This closes the front of a control cabinet with mains inside and carries its switches. From the middle of the 250 x 650 mm opening, on the cabinet's front face: two vertical 6 mm pivots stand at x = 113, 7 mm behind the face, one above and one below; two M5 threaded posts end 1.5 mm behind the face at x = -100, z = ±300. The surrounding rebate is 21.5 mm deep. A 184 x 120 mm switch panel lies on the outside, centred at z = 214, with M4 screws at ±87 and ±55 mm from its centre; its devices reach through from -74 to 72 mm across and -32 to 52 mm in height. Two cable channels span the inside at z = 5 and 115, and an earth wire must be attached. A 100 N push on the open door puts 1 kN on each pivot. Output is 200 cabinets a year.

Flush in its opening, with 2 mm of gap all round, the door measures 246 x 646 mm. I make it as a pan of 1.5 mm DC01 with four flanges 15 mm deep, laser-cut, folded and painted. The flanges stiffen the sheet and take the pivots.

The depth follows from the swing. The flange's rear edge sweeps 12.8 mm from the pivot's axis, so it reaches 19.8 mm behind the face, inside the 21.5 mm rebate. The rounded front corner sweeps 11.1 mm, and the opening's edge is 12 mm away.

The 6.3 mm pivot holes are drilled after folding, in line, because bends scatter. At 1 kN the hole's edge sees 1,000/(6 x 1.5) = 111 N/mm2. A 156 x 94 mm window, centred at z = 221, clears the devices by at least 2 mm, with four holes for clinch nuts round it. Two 6 mm holes pass the closing screws, and a 4 mm hole in the right flange takes an earth stud.

The part in FreeCAD (millimetres):

```python
"""Door."""

import math

import FreeCAD as App
import Part
from FreeCAD import Vector

UP = Vector(0, 0, 1)
LEFT = Vector(-1, 0, 0)
REAR = Vector(0, 1, 0)
SIDES = (-1, 1)
COARSE = {4: 5, 5: 6}  # holes that take up the scatter of folds and welds
CLINCH_HOLE = {3: 4.2, 4: 5.4}
SHEET = 1.5
OPENING_W = 250
OPENING_H = 650
DOOR_GAP = 2
DOOR_D = 15
DOOR_W, DOOR_H = OPENING_W - 2 * DOOR_GAP, OPENING_H - 2 * DOOR_GAP
PIVOT_X = DOOR_W / 2 - 10
PIVOT_Y = 7
PIVOT_HOLE = 6.3
DOOR_SCREW_IN = 25
DOOR_STUD = (9.5, 85)
DOOR_SCREWS = [(DOOR_SCREW_IN - OPENING_W / 2, e * (OPENING_H / 2 - DOOR_SCREW_IN)) for e in (1, -1)]
PANEL_UP = 214
DOOR_WINDOW, DOOR_WINDOW_UP = (156, 94), PANEL_UP + 7  # behind the switch panel
PANEL_SCREWS = [(s * 87, e * 55) for s in SIDES for e in SIDES]


def folded(w, d, t, length):
    """A sheet folded to a U, w to each side and d deep, that runs length each way along z; bends have an inside radius of t."""
    bend = 2 * t

    def line(a, b):
        return Part.LineSegment(Vector(*a, -length), Vector(*b, -length)).toShape()

    def arc(side, radius):
        u, k = side * (w - bend), radius * math.sqrt(0.5)
        return Part.Arc(
            Vector(u + side * radius, bend, -length),
            Vector(u + side * k, bend - k, -length),
            Vector(u, bend - radius, -length),
        ).toShape()

    section = Part.Wire([
        line((-w, d), (-w, bend)),
        arc(-1, bend),
        line((bend - w, 0), (w - bend, 0)),
        arc(1, bend),
        line((w, bend), (w, d)),
        line((w, d), (w - t, d)),
        line((w - t, d), (w - t, bend)),
        arc(1, t),
        line((w - bend, t), (bend - w, t)),
        arc(-1, t),
        line((t - w, bend), (t - w, d)),
        line((t - w, d), (-w, d)),
    ])
    return Part.Face(section).extrude(Vector(0, 0, 2 * length))


def holes(places, way, d, depth):
    return [Part.makeCylinder(d / 2, depth, Vector(*p), way) for p in places]


x, z, bend = DOOR_W / 2, DOOR_H / 2, 2 * SHEET
sides = folded(x, DOOR_D, SHEET, z - bend)
ends = folded(z, DOOR_D, SHEET, x - bend).rotated(Vector(0, 0, 0), Vector(0, 1, 0), -90)
part = sides.fuse(ends).removeSplitter()

window_w, window_h = DOOR_WINDOW
window = Part.makeBox(window_w, SHEET, window_h, Vector(-window_w / 2, 0, DOOR_WINDOW_UP - window_h / 2))
window = window.makeFillet(2, [e for e in window.Edges if abs(e.Length - SHEET) < 1e-6])

cutters = [window]
cutters += holes([(u, 0, PANEL_UP + v) for u, v in PANEL_SCREWS], REAR, CLINCH_HOLE[4], SHEET)
cutters += holes([(u, 0, v) for u, v in DOOR_SCREWS], REAR, COARSE[5], SHEET)
cutters += holes([(PIVOT_X, PIVOT_Y, -z)], UP, PIVOT_HOLE, DOOR_H)
cutters += holes([(x, *DOOR_STUD)], LEFT, 4, SHEET)
for cutter in cutters:
    part = part.cut(cutter)

result = part
Part.show(result)
```
